Four push buttons on a mower's control panel and six on its remote should share one shape, in several colours: 100,000 a year. They work outdoors in rain and must keep water away from the switches.

Take the circuit board's upper face as datum. The case's inner face is 5 mm above it. The case is 2.5 mm thick on the mower and 1.8 on the remote, with round holes of 11.4 mm. Under each hole sits a tact switch, 2.5 mm high, that closes after 0.15 mm. The closest keys are 15 mm apart between centres. The button must be easy to find by touch, must not press the switch when the case is screwed shut, and must return by itself.

One soft part can be button, spring and seal at once, so I press it in silicone, which stays supple in cold and sun.

The button is 11 mm across and stands 3.5 mm above its shoulder, so it is 1 mm proud of the mower's panel and 1.7 of the remote's. Below it a skirt 14.6 mm across fits the 15 mm spacing. The skirt is 5.6 mm tall in a 5 mm gap. Closing the case squeezes it by 0.6 mm between board and case, and that keeps water out all round.

A web only 0.5 mm thick joins button to skirt and lets it move and spring back. A pip, 3 mm across at its tip, ends 2.7 mm above the board, 0.2 clear of the switch. The switch therefore closes after about 0.35 mm, and a tolerance of a tenth doesn't hold it down.

CAD program (CadQuery, mm):

```python
"""Round key."""

import math
import cadquery as cq

DRAFT = 1
KEY_D = 11
KEY_FLANGE = 1.8
KEY_H = 5
KEY_SQUEEZE = 0.6
KEY_WEB = 0.5
KEY_PIP = 2.7


def tan(degrees):
    return math.tan(math.radians(degrees))


def post(x, y, root, tip, d, draft=DRAFT):
    """A round boss or core pin from height root to tip, d across at its tip."""
    way = math.copysign(1, tip - root)
    high = abs(tip - root)
    return cq.Workplane(
        obj=cq.Solid.makeCone(
            d / 2 + high * tan(draft), d / 2, high, cq.Vector(x, y, root), cq.Vector(0, 0, way)
        )
    )


skirt = KEY_H + KEY_SQUEEZE

flange = cq.Workplane("XY", origin=(0, 0, -KEY_SQUEEZE)).circle(KEY_D / 2 + KEY_FLANGE).extrude(skirt)
cap = cq.Workplane("XY", origin=(0, 0, KEY_H)).circle(KEY_D / 2).extrude(3.5)
hollow = (
    cq.Workplane("XY", origin=(0, 0, -KEY_SQUEEZE))
    .circle(KEY_D / 2 + KEY_FLANGE / 2)
    .extrude(skirt - KEY_WEB)
)

result = (
    flange.union(cap)
    .cut(hollow)
    .faces(">Z")
    .edges()
    .fillet(1)
    .union(post(0, 0, KEY_H, KEY_PIP, 3))
)
```
